- Clamps the last reducer into a robot's wrist, covers the part that stands out, and acts as the wrist's bend stop.
- Datum: front face of the wrist's nose, Ø63, heights forward. The bend axis is 55 behind it.
- Reducer: Ø55, stands out to height 10. Six M3 screws on Ø49 run through it into the housing.
- Tool flange: Ø40, turns from height 10.5 up to the tool's face at 25.
- Stop: urethane pads whose face lies 64 behind the bend axis, from 27 to 44 to either side of it. Travel ends at 120°, and contact should come a few degrees later, at a lever of 40.
- Stop load: 29 N m / 0.04 m = 725 N, plus the blow.
- A Ø3 zeroing pin hole faces forward on the screw circle.
- 500 a year, bare hands and coolant mist.

This ring is a clamp first. Its lip, 7 mm thick, bears on the reducer at height 10, while the skirt stops 0.2 mm short of the nose. Without that gap the ring could rest on the housing and leave the reducer loose.

Stainless steel 1.4057, quenched and tempered, takes the screw heads and the blows of the stop, and needs no coating. C45 would bear them too, but blackening does not protect it here. The layer only holds oil, which hands and coolant mist take off, so a ring of C45 would rust. The ring is turned in two chuckings, then drilled and reamed, and the pockets for the screw heads are milled.

The outside follows the nose at Ø63, which leaves a 4 mm wall round the reducer. The front is at height 17 with a 3.2 mm bevel. With that edge, the ring clears the pads by about 2 mm at 120° and touches at about 123°. It also leaves 8 mm to the tool's face.

The 41 mm opening runs 0.5 mm clear of the flange. The screw heads sink 3.5 mm, in pockets that run out through the bevel. The pin hole lies midway between two of them.

CAD program (CadQuery, mm):

```python
"""Nose ring, of stainless steel 1.4057, quenched and tempered, uncoated. The sinks of its screws run out through the bevel as scallops."""

import cadquery as cq

GAUGE_PIN = 3  # each axis is zeroed by pinning two reamed holes, whose angle is measured once at the works
CLEAR = {3: 3.4, 4: 4.5, 5: 5.5, 6: 6.6}
SIZE_14_D = 55
SIZE_14_LENGTH = 21
SIZE_14_PCD = 49
SIZE_14_SCREW = 3
SIZE_14_SCREWS = 6
NOSE_D = 63
NOSE_X = 55
NOSE_RING_X = 72
J6_SEAT = 41
HOLDER_T = 3
FLANGE_D = 40
J6_RING = J6_SEAT + HOLDER_T

RING_LIP, RING_H = J6_RING + SIZE_14_LENGTH - NOSE_X, NOSE_RING_X - NOSE_X
NOSE_RING = [
    (SIZE_14_D / 2, 0.2),
    (NOSE_D / 2, 0.2),
    (NOSE_D / 2, RING_H),
    (FLANGE_D / 2 + 0.5, RING_H),
    (FLANGE_D / 2 + 0.5, RING_LIP),
    (SIZE_14_D / 2, RING_LIP),
]
SINK_D, SINK_DEPTH = 6.4, 3.5

ring = (
    cq.Workplane("XZ")
    .polyline(NOSE_RING)
    .close()
    .revolve(360, (0, 0, 0), (0, 1, 0))
    .faces("<Z").edges().chamfer(0.5)
    .faces(">Z").edges(cq.selectors.RadiusNthSelector(-1)).chamfer(3.2)
    .faces(">Z").edges(cq.selectors.RadiusNthSelector(0)).chamfer(0.3)
)

top = cq.Workplane("XY", origin=(0, 0, RING_H))
ring_holes = (
    top.polarArray(SIZE_14_PCD / 2, 0, 360, SIZE_14_SCREWS)
    .circle(CLEAR[SIZE_14_SCREW] / 2)
    .extrude(RING_LIP - RING_H)
)
ring_sinks = (
    top.polarArray(SIZE_14_PCD / 2 + 5, 0, 360, SIZE_14_SCREWS)
    .slot2D(10 + SINK_D, SINK_D)
    .extrude(-SINK_DEPTH)
)

# a two-pin gauge joins it to the flange's dowel hole
GAUGE_DEPTH = 4
PILOT_D, PILOT_DEPTH = GAUGE_PIN - 0.2, GAUGE_DEPTH + 1  # the hole that is drilled first
ring_gauge = (
    cq.Workplane("XZ")
    .polyline([
        (0, 0),
        (GAUGE_PIN / 2, 0),
        (GAUGE_PIN / 2, -GAUGE_DEPTH),
        (PILOT_D / 2, -GAUGE_DEPTH),
        (PILOT_D / 2, -PILOT_DEPTH),
        (0, -PILOT_DEPTH - 0.182 * PILOT_D),
    ])
    .close()
    .revolve(360, (0, 0, 0), (0, 1, 0))
    .translate((0, SIZE_14_PCD / 2, RING_H))
)

result = ring.cut(ring_holes).cut(ring_gauge).cut(ring_sinks)
```
